One upright, 25 a year, carries the cross beam of a travelling gantry behind a machine bed; distances run back from the bed's middle and up from the floor. It stands on a plate at height 325, is braced by a collar plate from 590 to 615 and meets the underside of a beam 200 wide at 1,200, while lugs on the bed's vices pass as far back as 440; the beam brings 1,600 N of weight at 405 in front of the middle, and 500 N of cutting force sideways there. Its right side takes a towing unit (M8 at 475 and 525, height 760), a cable clamp (M6 at 558 and 668, height 960) and an earth lead (M6 at 660, height 450), and its back a magazine arm (367 to 392) and a grease pump (M6, 70 either side of its middle, heights 735 and 795).

Stiffness decides this part. The sideways 500 N acts about 980 from the column's axis and turns it with 490 N m, and only a closed section resists that well. I use S355 box section, 200 by 250 with a 12 wall: 200 to match the beam, so that the side walls meet, and 250 deep.

Over the 585 above the collar it twists by 490,000 × 585 / (80,000 × 1.13 × 10⁸) = 0.00003 rad, which moves the tool by 0.03 mm. The 1,600 N of weight bends the same length and lowers the tool by about 0.05 mm. Half the wall would nearly double both.

The front face stands at 450, 10 behind the passing lugs. The tube is sawn square to 875 and welded at both ends. All nine threads go through the 12 wall, which is thick enough for M8, so no bosses are needed. They are drilled and tapped after welding, when distortion no longer shifts them.

The part in build123d (millimetres):

```python
"""Gantry column."""

import math
from typing import NamedTuple
from build123d import *

RIGHT = (1, 0, 0)
BACK = (0, 1, 0)
UP = (0, 0, 1)
HERE = [Location()]
CUT = Mode.SUBTRACT
PITCH = {3: 0.5, 4: 0.7, 5: 0.8, 6: 1, 8: 1.25, 10: 1.5, 12: 1.75, 20: 2.5}  # ISO metric coarse
WASHERED = "socket screw with captive conical spring washer"


def on(point, way, across=None):
    """The place whose z runs along way."""
    return Plane(origin=point, z_dir=way, x_dir=across).location


def around(middle, size):
    return middle - size / 2, middle + size / 2


def mid(span):
    return (span[0] + span[1]) / 2


def extent(span):
    return abs(span[1] - span[0])


def grid(xs, ys, zs):
    xs, ys, zs = (v if isinstance(v, (list, tuple)) else [v] for v in (xs, ys, zs))
    return [(x, y, z) for x in xs for y in ys for z in zs]


def within(frames, places):
    return [frame * place for frame in frames for place in places]


class Screws(NamedTuple):
    """A set of screws: spots are where the heads bear, way points out of the work, grip is what they pass through."""
    d: int
    length: float
    grip: float
    way: tuple
    spots: list
    kind: str = "ISO4762"

    def places(self, frames=HERE):
        return within(frames, [on(spot, self.way) for spot in self.spots])

    def at(self, *frames):
        """The same set on units that stand at frames."""
        places = self.places(frames)
        return self._replace(way=tuple(Plane(places[0]).z_dir), spots=[tuple(place.position) for place in places])


EARTH_SCREWS = Screws(6, 12, 1, UP, [(0, 0, 1)], WASHERED)
PLATE = 25
COLUMN_BASE_Z = (300, 300 + PLATE)
BRIDGE_X = (-62, 138)
BRIDGE_Z = (1200, 1500)
COLUMN_Y, COLUMN_WALL, COLUMN_CORNER = (450, 700), 12, 18
GREASE_PUMP, PUMP_AT = (120, 105, 210), Pos(mid(BRIDGE_X), COLUMN_Y[1], 720)
PUMP_SCREWS = Screws(6, 16, 6, BACK, grid(around(0, GREASE_PUMP[0] + 20), 6, (15, 75)))
GANTRY_EARTH = on((BRIDGE_X[1], 660, 450), RIGHT, UP)
CLEAT = (132, 24, 32)
CLEATS = [on((BRIDGE_X[1], y, z), RIGHT, BACK) for y, z in ((613, 960), (613, 1320), (725, 1270))]
CLEAT_SCREWS = Screws(6, 40, CLEAT[2], UP, grid(around(0, CLEAT[0] - 22), 0, CLEAT[2]), WASHERED)
TOW_BLOCK = ((BRIDGE_X[1], 205), (394, 540), (740, 780))
TOW_BLOCK_SCREWS = Screws(8, 65, 56, RIGHT, grid(BRIDGE_X[1] + 56, (475, 525), mid(TOW_BLOCK[2])))


def outline(*corners):
    """A closed outline; a corner's third number is its radius."""
    with BuildSketch() as sketch:
        Polygon(*[corner[:2] for corner in corners], align=None)
        for u, v, radius in (corner for corner in corners if len(corner) == 3):
            fillet(sketch.vertices().sort_by_distance((u, v, 0))[0], radius)
    return sketch.sketch


def oblong(us, vs, radius=0, wall=0):
    """A rectangle with round corners; with a wall, the section of a tube."""
    with BuildSketch() as sketch:
        with Locations((mid(us), mid(vs))):
            RectangleRounded(extent(us), extent(vs), radius) if radius else Rectangle(extent(us), extent(vs))
            if wall:
                RectangleRounded(extent(us) - 2 * wall, extent(vs) - 2 * wall, radius - wall, mode=CUT)
    return sketch.sketch


def prism(sketch, axis, span, mode=Mode.ADD):
    """Extrudes a sketch drawn in (y, z), (x, z) or (x, y) over a span of the third axis."""
    plane = {"X": Plane.YZ.offset(min(span)), "Y": Plane.XZ.offset(-max(span)), "Z": Plane.XY.offset(min(span))}[axis]
    extrude(plane * sketch, amount=extent(span), dir=plane.z_dir, mode=mode)


def turned(*corners, mode=Mode.ADD):
    """Revolves an outline of (radius, z) about z."""
    revolve(Plane.XZ * outline(*corners), Axis.Z, mode=mode)


def thread_depth(screws):
    return math.ceil(screws.length - screws.grip + 1.5 * PITCH[screws.d])


def tap(screws, through=0):
    """Tapped holes for a set of screws: through a wall of that thickness, or blind with the tap drill's point."""
    r, core, top = screws.d / 2, round(screws.d - PITCH[screws.d] + 0.01, 1) / 2, -screws.grip
    end = top - (through or thread_depth(screws))
    floor = end - math.ceil(2 * PITCH[screws.d])
    with BuildPart() as hole:
        turned((0, top), (r, top), (r, end), *([(0, end)] if through else [(core, end), (core, floor), (0, floor - 0.6 * core)]))
    with Locations(screws.places()):
        add(hole.part, mode=CUT)


with BuildPart() as column:
    prism(oblong(BRIDGE_X, COLUMN_Y, COLUMN_CORNER, COLUMN_WALL), "Z", (COLUMN_BASE_Z[1], BRIDGE_Z[0]))
    for screws in (TOW_BLOCK_SCREWS, CLEAT_SCREWS.at(CLEATS[0]), EARTH_SCREWS.at(GANTRY_EARTH), PUMP_SCREWS.at(PUMP_AT)):
        tap(screws, COLUMN_WALL)

result = column.part
```
